Design the shank-side half of a robot's 500 mm rear thigh. The other half closes on it, over two push-pull links. Take z = 0 at the seam, +z toward the shank, and x from hip to knee.

Hip: a crank's bearing, 95 outside, from z = 10.5 to 20.5. Its outer ring must be free to slide. A fixed bracket stands at z = 22, and a yoke's corners 58.2 from the hip axis.

Knee, x = 500: two bearings side by side, 65 outside, from z = 10 to 24. The shank turns over them. Its hub starts at z = 15, with a well 80 across and 26.5 deep from the seam.

Links: eyes sweep a radius of 50.5 round both axes, bars 24 either side of the centreline; the cranks reach z = 9.5. The two links' throws stand a quarter turn apart. At x = 170 and 330 a bronze guide, 11.6 by 60.6 and 2 thick, lies between the links and is clamped in the seam, and a slide strip, 8 by 46 and 3 thick, is glued in at z = 10.5.

Ten M2.5 screws come through the other half: six at x = 100, 255 and 410, 28 either side of the centreline, and four round the knee, 54.5 from its axis.

One link pushes or pulls up to 12.1 kN, and both halves share the reaction. This half is assembled first. Four a year.

The bearings at hip and knee react the link force, so their seats are bored in one set-up with the seam's dowel holes. The half is milled from 7075 plate.

The links' room is 10.5 deep with 3 mm walls. The dowels at the hip stand in 7 mm pads, 0.5 outside the eyes' sweep. That makes the hip boss 2 × (50.5 + 0.5 + 7) = 116 across, which passes the yoke's corners by only 0.2, so this outline has to be checked. The bar is 64 wide and 18 deep, pocketed to a 2.5 mm skin between ribs. About 300 mm² of metal remains. Midway between their dead points both links can push or pull alike, with 1.41 × 12.1 = 17.1 kN in all, and half of that puts 8,550 / 300 = 29 MPa of direct stress in it.

The 95 seat at the hip is a plain through bore, 10 long, in a 104 boss that ends 1.5 short of the bracket. At the knee the face steps down to z = 14, 1 mm under the shank. A 77 boss there rises to 25.5 inside the shank's well and holds both bearings.

Eight 4 mm dowels, four round the hip and four at the ribs, are pressed in here and guide the other half on.

The model, in CadQuery:

```python
"""Long thigh face."""

import math
import cadquery as cq

PITCH = {2.5: 0.45}
GRIP = (0.01, 0.02)
BEARINGS = {"6810": (50, 65, 7, 60), "6815": (75, 95, 10, 149)}
PIN_D = 4
LONG = 500
BOSS_D, THIGH_W, THIGH_BLEND, THIGH_WALL, THIGH_EDGE, SKIN = 116, 64, 30, 3, 3, 2.5
FACE_Z = 18
KNEE_FACE_Z = 14
STEP_D = 124
RIM_SCREW_R = 54.5
RIM_Y = 28
ROOM_Z = 10.5
SEAT_Z = 10
KNEE_SEAT = 7
CRANK_BOSS_D = 104
KNEE_ROWS, KNEE_BOSS_D = 2, 77  # the 6810s that carry the shank
THROW = 14
EYE_D = 73
GUIDE = (12, 61, 2)
RIBS, BAR_SCREWS = (170, 330), (100, 255, 410)
KNEE_END_Z = SEAT_Z + KNEE_ROWS * KNEE_SEAT
FACE_BOSS_Z = KNEE_END_Z + 1.5


def pressed(name):
    """Journal, housing bore and width for a bearing that is pressed in."""
    bore, outside, width, _ = BEARINGS[name]
    return bore + GRIP[bore >= 35], outside - GRIP[outside >= 35], width


def polar(r, angle):
    return r * math.cos(math.radians(angle)), r * math.sin(math.radians(angle))


def ring(pcd, count, first=0):
    return [polar(pcd / 2, first + k * 360 / count) for k in range(count)]


def disc(x, z, d, height):
    """A cylinder that stands on z."""
    return cq.Workplane("XY", origin=(x, 0, z)).circle(d / 2).extrude(height)


def tap(part, points, m, depth):
    """A blind thread, over a core hole two pitches deeper."""
    part = part.pushPoints(points).circle(m / 2).cutBlind(depth)
    return part.pushPoints(points).circle((m - PITCH[m]) / 2).cutBlind(depth + 2 * PITCH[m])


def ream(part, points, d, depth):
    """A blind dowel hole, over its drilled end."""
    part = part.pushPoints(points).circle(d / 2).cutBlind(depth)
    return part.pushPoints(points).circle((round(d) - 0.2) / 2).cutBlind(depth + 0.6)


def seat(x, z, d, depth, lead=0.4):
    """A bore with its lead-in."""
    return (
        cq.Workplane("XZ")
        .polyline([(0, 0), (d / 2 + lead, 0), (d / 2, lead), (d / 2, depth), (0, depth)])
        .close()
        .revolve(360, (0, 0, 0), (0, 1, 0))
        .translate((x, 0, z))
    )


def bone(length, end_d, width, blend, height):
    return (
        cq.Workplane("XY")
        .pushPoints([(0, 0), (length, 0)])
        .circle(end_d / 2)
        .extrude(height)
        .union(cq.Workplane("XY").box(length, width, height, centered=(False, True, False)))
        .edges("|Z")
        .edges("<Y or >Y")
        .fillet(blend)
    )


def pocket(x, width, height, radius, depth):
    """A rounded rectangle, sunk from the seam."""
    return (
        cq.Workplane("XY")
        .box(width, height, depth, centered=(True, True, False))
        .edges("|Z")
        .fillet(radius)
        .translate((x, 0, 0))
    )


length, level = LONG, FACE_Z

# The screws along the bar and at the knee
bar = [(x, y) for x in BAR_SCREWS for y in (-RIM_Y, RIM_Y)]
knee = [(length + x, y) for x, y in ring(2 * RIM_SCREW_R, 4, 45)]

# Dowels line the halves' bearings up, and carry the links' force across the seam.
seam_pins = ring(2 * RIM_SCREW_R, 4, 45) + [(x, way * RIM_Y) for x in RIBS for way in (-1, 1)]

# The outline with its round edge
part = bone(length, BOSS_D, THIGH_W, THIGH_BLEND, level).faces(">Z").edges().fillet(THIGH_EDGE)

# The room for the links, around the posts for screws and dowels
room = bone(length, BOSS_D - 2 * THIGH_WALL, THIGH_W - 2 * THIGH_WALL, THIGH_BLEND + THIGH_WALL, ROOM_Z)
posts = [(x, y, 3.5) for x, y in bar + seam_pins]
posts += [(x, y, RIM_SCREW_R - THROW - EYE_D / 2 - 0.5) for x, y in knee]
for x, y, r in posts:
    # the cylinder's seam line lies in the wall
    post = cq.Workplane("XY").circle(r).extrude(ROOM_Z).rotate((0, 0, 0), (0, 0, 1), math.copysign(90, y))
    room = room.cut(post.translate((x, y, 0)))
room = (
    room.edges("|Z")
    .filter(lambda e: any(math.hypot(e.Center().x - x, e.Center().y - y) < r + 0.1 for x, y, r in posts))
    .fillet(3.2)
)
part = part.cut(room)

# Ribbed pockets in the bar, and seats for dowels and guides
ribs = sorted({62, *RIBS, length - 62})
for a, b in zip(ribs, ribs[1:]):
    part = part.cut(pocket((a + b) / 2, b - a - 8, 48, 6.5, level - SKIN))
for x in RIBS:
    part = part.cut(pocket(x, GUIDE[0], GUIDE[1], 3.2, GUIDE[2] / 2))
part = ream(part, seam_pins, PIN_D, 8.5)

# The knee
part = (
    part.cut(disc(length, KNEE_FACE_Z, STEP_D, level - KNEE_FACE_Z))
    .union(disc(length, KNEE_FACE_Z, KNEE_BOSS_D, FACE_BOSS_Z - KNEE_FACE_Z))
    .cut(seat(length, ROOM_Z, pressed("6810")[1], KNEE_END_Z - ROOM_Z))
    .cut(disc(length, 0, BEARINGS["6810"][1] - 4, FACE_BOSS_Z))
)

# The hip
_, bore, width, _ = BEARINGS["6815"]  # H7, in which the outer ring slides
part = part.union(disc(0, level, CRANK_BOSS_D, ROOM_Z + width - level)).cut(seat(0, ROOM_Z, bore, width))

part = tap(part, bar + knee, 2.5, 6)

result = part
```
